Between a driver's feet and an engine bay we need a wall that also props the dash. Heights are from the frame's top, x from the middle, right positive.

- It stands against the rear faces of two frame arms, 0 to 40 mm high, from x = 290 mm outward on each side. A walkway lies on the arms.
- The floor's front edge is 45 mm behind those rear faces, its top at 70 mm.
- The dash's underside is at 435 mm, and can be reached from x = 60 to 180 mm on both sides. Toward the driver it widens, to x = ±262 mm at 45 mm behind those rear faces.
- Bonnet sides: inner faces at x = ±299 mm, from 45 mm up. From 375 mm a hood carries on, open below, with inner faces at x = ±291 mm at the dash's height.
- A 40 mm steering column, 18 degrees off vertical, crosses at 278 mm. A cable runs beside it at x = 45 mm.
- Two belts, 28 mm wide together, cross at x = -258 mm, with their top at 36 mm.
- A bottle hangs on M6 bolts at x = 176 and 268 mm, height 340 mm. Its 7 mm hose crosses at x = 222 mm, height 421 mm.
- Load from the dash: 0.8 kN down.
- 300 a year.

One flat sheet can be both wall and prop. I use 2.5 mm S235, laser-cut and welded in. The 0.8 kN goes through some 200 mm of welded top edge, about 1.6 MPa. The tightest place is the 16 mm neck between the belt notch and the left edge. Half the load gives 10 MPa there, and about 110 MPa with bending if the ear takes it at its middle, 27 mm to the side. That is under half of the steel's 235 MPa, so the thickness is for stiffness under a boot.

The foot is 680 mm wide, and its two ears lie on the frame arms, 3 mm below the walkway. Above them the sheet narrows to 592 mm, which leaves 3 mm to each bonnet side. At the dash it is still 572 mm wide, 5 mm inside the hood at each side. A top only as wide as the weld needs, 320 mm, would leave both upper corners open, 136 mm wide and 70 mm high, with fan and belts within 350 mm of them. The weld to the dash runs from x = 60 to 160 mm on both sides.

The leaning column cuts the sheet as a long oval, so its window is 165 mm high and 56 mm wide. That leaves 14 mm above and below and 8 mm at each side. The cable has its own slot, 18 mm wide and 52 mm high, with rubber edging against chafing. One window for both would leave 42 mm open right of the column, enough for a hand, and the fan turns some 240 mm beyond. With two, no opening round column or cable is over 18 mm wide, and behind slots of up to 20 mm ISO 13857 asks for only 120 mm. A notch 44 mm wide and 51 mm above the frame lets the belts through with 8 mm at each side and 15 mm on top. The bottle gets two 6.6 mm holes, and its hose a 12 mm hole with a grommet.

A flat sheet alone would leave gaps in two more places, which three strips 2.5 mm thick close, welded to the driver's face. The belts would run bare through the 42 mm between sheet and floor, some 40 mm below the floor's top. A strip 592 mm wide and 38 mm deep, with its underside at 55 mm, covers them and leaves 4 mm to the floor. Under the dash, whose edges slant away from the sheet toward the driver, a hole would stay on both sides. Two strips 120 mm long and 42 mm deep, right under the dash from x = 166 to 286 mm on both sides, close the hole between sheet and dash.

The model, in build123d:

```python
"""Toe board. Shuts belt, fan and exhaust off from the driver's feet, and braces the dash.

x: to the right, y: up from the ground, with the frame's top at 805, z: from the frame arms toward the driver.
"""

import math
from build123d import *

def grid(xs, ys):
    return [(x, y) for x in xs for y in ys]


def both(size, middle=0):
    return (middle + size, middle - size)


CLEARANCE = {3: 3.4, 4: 4.5, 5: 5.5, 6: 6.6, 8: 9, 10: 11, 12: 13.5}  # ISO 273 medium
SIDE_H = 80
SIDE_Z = 765
BAR = 40  # square tube of the frame arms
FRAME_TOP, FRAME_FOOT = both(SIDE_H / 2, SIDE_Z)
FLOOR_Z = FRAME_TOP + BAR
DASH_Z = 1240
SHEET = 2.5
BELT_X = -258
BOTTLE_AT = (222, 1120)
BOTTLE_BOLTS = grid(both(46), [25])
CUT = Mode.SUBTRACT


def rounded_path(points, radii, closed=False):
    """Straights through the points, with an arc of the given radius at each corner."""
    points, corners = [Vector(*p) for p in points], []
    for k, (p, r) in enumerate(zip(points, radii)):
        if not r or not closed and k in (0, len(points) - 1):
            corners.append((p,))
            continue
        back, ahead = (points[k - 1] - p).normalized(), (points[(k + 1) % len(points)] - p).normalized()
        half = math.radians(back.get_angle(ahead)) / 2
        corners.append((p + back * (r / math.tan(half)), p + (back + ahead).normalized() * (r / math.sin(half) - r), p + ahead * (r / math.tan(half))))
    edges = []
    for k, corner in enumerate(corners):
        following = corners[(k + 1) % len(corners)][0]
        if len(corner) == 3:
            edges.append(Edge.make_three_point_arc(*corner))
        if (closed or k < len(corners) - 1) and (following - corner[-1]).length > 1e-4:
            edges.append(Edge.make_line(corner[-1], following))
    return Wire(edges)


def outline(*corners):
    """A face through corners (x, y) or (x, y, radius)."""
    if sum(a[0] * b[1] - a[1] * b[0] for a, b in zip(corners, corners[1:] + corners[:1])) < 0:
        corners = corners[::-1]
    return Face(rounded_path([c[:2] for c in corners], [c[2] if len(c) > 2 else 0 for c in corners], closed=True))


def oblong(x0, x1, y0, y1, r=0):
    return outline((x0, y0, r), (x1, y0, r), (x1, y1, r), (x0, y1, r))


def disc(d, at=(0, 0)):
    return Face(Wire.make_circle(d / 2, Plane((*at, 0))))


def prism(faces, z0, z1, mode=Mode.ADD, on=Plane.XY, draft=0, edge=0):
    """Extrudes one face or several from z0 to z1 of a plane; draft and a rounded edge are toward z1."""
    solids = []
    for face in faces if isinstance(faces, list) else [faces]:
        solid = Solid.extrude_taper(face, (0, 0, abs(z1 - z0)), draft) if draft else Solid.extrude(face, (0, 0, abs(z1 - z0)))
        if edge:
            solid = solid.fillet(edge, solid.faces().sort_by(Axis.Z)[-1].outer_wire().edges())
        solids.append((solid if z1 > z0 else solid.mirror(Plane.XY)).moved(Location(on) * Pos(0, 0, z0)))
    add(solids, mode=mode)


def holes(d, spots, z0, z1, on=Plane.XY):
    prism([disc(d, at) for at in spots], min(z0, z1), max(z0, z1), CUT, on)


def plate(face, thickness, *cuts):
    """A flat piece on z = 0. Cuts are faces, or (diameter, spots) for round holes."""
    with BuildPart() as piece:
        extrude(face, amount=thickness, dir=(0, 0, 1))
        for cut in cuts:
            if isinstance(cut, tuple):
                holes(*cut, 0, thickness)
            else:
                prism(cut, 0, thickness, CUT)
    return piece.part


half = [(340, FRAME_TOP + 3, 4), (340, FLOOR_Z - 3, 4), (296, FLOOR_Z - 3), (296, 1170), (286, DASH_Z)]
notch = [(BELT_X - 22, FRAME_TOP + 3), (BELT_X - 22, 856, 6), (BELT_X + 22, 856, 6), (BELT_X + 22, FRAME_TOP + 3)]

column_window, cable_slot = oblong(-28, 28, 1000, 1165, 27), oblong(36, 54, 1056, 1108, 8)  # too narrow for a hand; the slot gets rubber edging
hose_hole = (12, [(BOTTLE_AT[0], 1226)])  # for a grommet

sheet = plate(outline(*half, *((-x, *rest) for x, *rest in half[::-1]), *notch), SHEET, column_window, cable_slot, hose_hole,
              (CLEARANCE[6], [(BOTTLE_AT[0] + x, BOTTLE_AT[1] + z) for x, z in BOTTLE_BOLTS]))

with BuildPart() as board:
    add(sheet)
    prism(oblong(-296, 296, 860, 860 + SHEET), SHEET, SHEET + 38)  # covers the belts between sheet and floor
    prism([oblong(*both(60, x), DASH_Z - SHEET, DASH_Z) for x in both(226)], SHEET, SHEET + 42)  # under the dash's slanting edges

result = board.part
```
